A guard bar runs along the side of an indoor cart, held off the wall by short arms. You are designing the plate that fixes one arm to the wall.

From the plate's centre, the wall has four M8 threads at ±22 mm across and ±73 mm up and down. The arm is a closed hollow section, 30 wide and 80 high. It is welded square to the middle of the plate, and its far end is sealed by another weld.

People step on the bar: 1 kN downward, 290 mm from the wall. Hex bolts are put in after welding and need a socket round their heads. Legs may brush the plate. Plan for 48 plates a year.

The step load gives 1 kN × 0.29 m = 290 N m, which tries to pull the upper bolts out of the wall.

I make the plate 80 × 170 mm, so its lower edge lies 158 mm below the upper bolts. They share 1.8 kN. That force bends the plate across the arm's top edge, 33 mm from the bolts. In 8 mm S235 the stress is 71 MPa.

The bolt holes are 9 mm and lie 33 mm beyond the arm's upper and lower edges, so a socket fits.

An 8.5 mm hole in the middle opens into the arm. Without it, air shut in by the second weld would blow through the molten seam. Once bolted on, the wall hides the hole.

The blank is laser cut with 4 mm corner radii, then tumbled to take the edges off. It is welded and painted with its arm.

CAD program (CadQuery, mm):

```python
"""Stay foot."""

import cadquery as cq

CLEAR = {4: 4.5, 5: 5.5, 6: 6.6, 8: 9, 10: 11, 12: 13.5, 14: 15.5, 16: 17.5, 20: 22, 30: 33}  # ISO 273 clearance holes
STAY_W = 80
STAY_T = 8
STAY_FOOT_H = 170
STAY_BOLT = (22, 73)
VENT_D = 8.5  # in each hollow that welding closes


def both(*values):
    return [sign * v for v in values for sign in (1, -1)]


def corners(x, y, at=(0, 0)):
    return [(at[0] + a, at[1] + b) for a in both(x) for b in both(y)]


def make_stay_plate(h, d, pattern, vent=False):
    plate = (
        cq.Workplane("XY")
        .box(STAY_W, h, STAY_T, centered=(True, True, False))
        .edges("|Z")
        .fillet(4)
    )
    spots = cq.Workplane("XY").pushPoints(corners(*pattern))
    plate = plate.cut(spots.circle(d / 2).extrude(STAY_T))
    if vent:
        plate = plate.cut(cq.Workplane("XY").circle(VENT_D / 2).extrude(STAY_T))
    return plate


result = make_stay_plate(STAY_FOOT_H, CLEAR[8], STAY_BOLT, vent=True)
```
